- Pivot for the latch on a meter box's cover. The latch must turn by hand for years outdoors, and the pivot mustn't come undone from the front.
- Stack, from the front: latch 1.5 mm thick with a 4.2 mm hole; a gap of 0.7 mm for an M4 wave washer, 9 mm across, whose friction holds the latch; cover sheet 1.2 mm thick with a 3.1 mm hole.
- Behind the sheet there are 2.2 mm to the next steel.
- The line has a riveting press.
- Needed: 50,000 a year.

If a plain rivet were squeezed tight, it would jam the latch. A shoulder prevents that: 4 mm across and 2.2 mm long, it is exactly as long as latch and washer gap together, and it stops on the cover. The wave washer then sets the friction, as long as the press doesn't crush the shoulder. A straight squeeze would: the upset tail has an area of 16.6 mm² and the shoulder only 12.6 mm², in the same steel, so the shoulder would shorten and swell, and the latch would jam. The press therefore needs an orbital riveting head, which forms the tail a little at a time with far less force. Check on the first rivets that the gap is still 0.7 mm and the latch turns.

The tail is 3 mm across and passes through the sheet. Behind it, the press upsets the tail to 4.6 mm across and 1.2 mm high, which leaves 1 mm free. That takes about 2.8 mm of extra tail, since 4.6² x 1.2 / 3² = 2.8. It can't be unscrewed.

The head is 6.5 mm across, over a millimetre wider than the latch's hole on each side, and its edge is rounded. Stainless 304 won't rust in the joint. The diameters step down from head to tail with no undercut, so it can be cold headed from wire.

CAD program (CadQuery, mm):

```python
"""Latch rivet, drawn as set. Before setting, its tail is plain, 3 mm across and about 4 mm long."""

import cadquery as cq

T = 1.2
LATCH_T = 1.5
LATCH_GAP = 0.7
RIVET_HEAD, RIVET_HEAD_H, RIVET_ROUND = 6.5, 1.3, 0.8
SHOULDER_D, TAIL_D, UPSET_D, UPSET_H = 4, 3, 4.6, 1.2

shoulder = cq.Workplane("XY").circle(SHOULDER_D / 2).extrude(LATCH_GAP + LATCH_T)
tail = cq.Workplane("XY").circle(TAIL_D / 2).extrude(-T)
head = (
    cq.Workplane("XY", origin=(0, 0, LATCH_GAP + LATCH_T))
    .circle(RIVET_HEAD / 2)
    .extrude(RIVET_HEAD_H)
    .faces(">Z")
    .edges()
    .fillet(RIVET_ROUND)
)
upset = cq.Workplane("XY", origin=(0, 0, -T)).circle(UPSET_D / 2).extrude(-UPSET_H)

result = shoulder.union(tail).union(head).union(upset)
```
